Three M12 proximity switches are clamped through a 2 mm sheet wall that is thrown back and forth at 0.8 g, and the wall's front margin needs backing on the outside so that they hold their gap. From the wall's lower front corner, the switches sit 25 mm back, at heights 180, 380 and 545. Their leads pass the wall 57 mm back at the same heights, in rubber grommets with a 15 mm flange. Screw heads of 9.5 mm diameter stand 81 mm back, at heights 45 and 245, and a hood laps over the wall from 630 upward. We need 40 a year.

A flat doubler is enough: 2 mm DC01, the same stock as the wall, laser-cut and welded on. It makes 4 mm where the switches' nuts clamp, and a plate twice as thick is about eight times as stiff if the two act as one.

The outline follows from what stands around it. It starts 4 mm behind the wall's front edge and ends 75 mm back, just over 1 mm short of the screw heads. It is 628 mm high, which stops 2 mm under the hood. Corners are rounded 3 mm.

The switch holes are 12.5 mm, for M12 with a little play. The lead holes are 18 mm, so that each grommet's 15 mm flange sits on the wall itself; a grommet made for a 2 mm wall would not snap into 4 mm.

The part in CadQuery (millimetres):

```python
"""Switch strip. x runs back and z up; the wall's lower front corner is at x = -137, z = -45, and the face at y = 2 lies on the wall."""

import cadquery as cq

SHEET = 2

Z_SWITCH_X = -112
Z_SWITCH_ZS = (135, 335, 500)
SIDE_STRIP = (-133, -62), (-45, 583)  # doubles the wall's front margin
Z_LEAD_HOLE = 32

switches = True

(x0, x1), (z0, z1) = SIDE_STRIP

doubler = (
    cq.Workplane("XZ")
    .moveTo((x0 + x1) / 2, (z0 + z1) / 2)
    .rect(x1 - x0, z1 - z0)
    .extrude(-SHEET)
    .edges("|Y")
    .fillet(3)
)
if switches:
    doubler = (
        doubler.copyWorkplane(cq.Workplane("XZ"))
        .pushPoints([(Z_SWITCH_X, z) for z in Z_SWITCH_ZS])
        .hole(12.5)
        .pushPoints([(Z_SWITCH_X + Z_LEAD_HOLE, z) for z in Z_SWITCH_ZS])
        .hole(18)
    )

result = doubler
```
